- Holds one of two sealed batteries down in a robot's equipment bay and props up the deck above it. Datum: the floor, and the battery's inner end, where it butts against the other battery.
- Battery: 94 mm wide, 151 mm long, 65 mm high, lying on a foam pad 8 mm thick when free. Its size varies a little.
- On one long side the battery's terminals and leads take up the first 50 mm from the inner end. This part must stay clear of them.
- Four M5 studs stand in the floor 65 mm either side of the battery's centreline, at 69.5 and 105.5 mm from the inner end.
- The deck's underside is 73.2 mm above the floor. Unloaded it must lie free; loaded with 223 N it may rest on this part.
- In a hard stop both batteries push outward along the row with 265 N.
- Batteries are changed from above. 120 a year.

A hat-shaped strip over the battery does both jobs: its top clamps the block, and its legs prop the deck. At 72.6 mm high it stops 0.6 mm short of the deck, so it touches only under load. Tightened down, it leaves the pad 5.3 mm of its 8 mm, and that squeeze keeps the battery from rattling.

It is 60 mm wide, laser-cut and folded from 2.3 mm 5052-H32. The legs stand 98 mm apart, which leaves 2 mm on each side of the battery for soft strips.

A tongue 40 mm wide folds down 22 mm over the battery's outer end, also with 2 mm of room. Spread over the battery's flat end, the 265 N acts about 14 mm below the top, and the fold sees 265 x 14 / 35 = 106 MPa. The alloy's least yield is about 160 MPa.

The feet have slots of 10 x 6 mm along the battery, so the tongue can be set to the battery's real length before the nuts are tightened.

The model, in CadQuery:

```python
"""Battery bracket. A hat over the battery, with an end stop toward +Y; the feet stand on z = 0, and y = 0 is the bracket's middle, 87.5 mm outward from the battery's inner end."""

import math
import cadquery as cq

TYRE_R = 127
AXLE_Z = TYRE_R
AXLE_DROP = 3  # below the middle of the frame
FRAME_Z = AXLE_Z + AXLE_DROP
PLATE = 3.04
SHEET = 2.28
BEND_R = 2.5
TUBE_H = 76.2
BELLY_Z, DECK_Z = FRAME_Z - TUBE_H / 2, FRAME_Z + TUBE_H / 2
FLOOR_Z = BELLY_Z + PLATE
BATTERY = (94, 151, 65)
LID_GAP = 0.6
SHIM_ROOM = 2
BRACKET_W, BRACKET_H, BRACKET_IN = 60, DECK_Z - LID_GAP - FLOOR_Z, BATTERY[0] + 2 * SHIM_ROOM
BRACKET_Y = 87.5  # from the battery's inner end to the bracket's middle; the near edge, at 57.5, clears the leads
BRACKET_FOOT, BRACKET_SLOT, BRACKET_STUD_X, BRACKET_STUD_Y = 26, (10, 6), 65, 18
STOP_W, STOP_IN, STOP_H = 40, BATTERY[1] + SHIM_ROOM - BRACKET_Y, 22


def corner(*places):
    return lambda e: any(math.dist(e.Center().toTuple(), p) < 0.01 for p in places)


leg, top = BRACKET_IN / 2, BRACKET_H - SHEET
toe = leg + SHEET + BRACKET_FOOT
half = (
    cq.Workplane("XZ", origin=(0, BRACKET_W / 2, 0))
    .polyline([(0, top), (leg, top), (leg, 0), (toe, 0), (toe, SHEET), (leg + SHEET, SHEET), (leg + SHEET, BRACKET_H), (0, BRACKET_H)])
    .close()
    .extrude(BRACKET_W)
    .edges("|Y").filter(corner((leg, 0, top), (leg + SHEET, 0, SHEET)))
    .fillet(BEND_R)
    .edges("|Y").filter(corner((leg, 0, 0), (leg + SHEET, 0, BRACKET_H)))
    .fillet(BEND_R + SHEET)
)

edge = BRACKET_H - STOP_H
stop = (
    cq.Workplane("YZ", origin=(-STOP_W / 2, 0, 0))
    .polyline([(0, top), (STOP_IN, top), (STOP_IN, edge), (STOP_IN + SHEET, edge), (STOP_IN + SHEET, BRACKET_H), (0, BRACKET_H)])
    .close()
    .extrude(STOP_W)
    .edges("|X").filter(corner((0, STOP_IN, top)))
    .fillet(BEND_R)
    .edges("|X").filter(corner((0, STOP_IN + SHEET, BRACKET_H)))
    .fillet(BEND_R + SHEET)
)

slots = (
    cq.Workplane("XY")
    .rarray(2 * BRACKET_STUD_X, 2 * BRACKET_STUD_Y, 2, 2)
    .slot2D(*BRACKET_SLOT, angle=90)
    .extrude(SHEET)
)

bracket = half.mirror("YZ", union=True).union(stop).cut(slots)

result = bracket
```
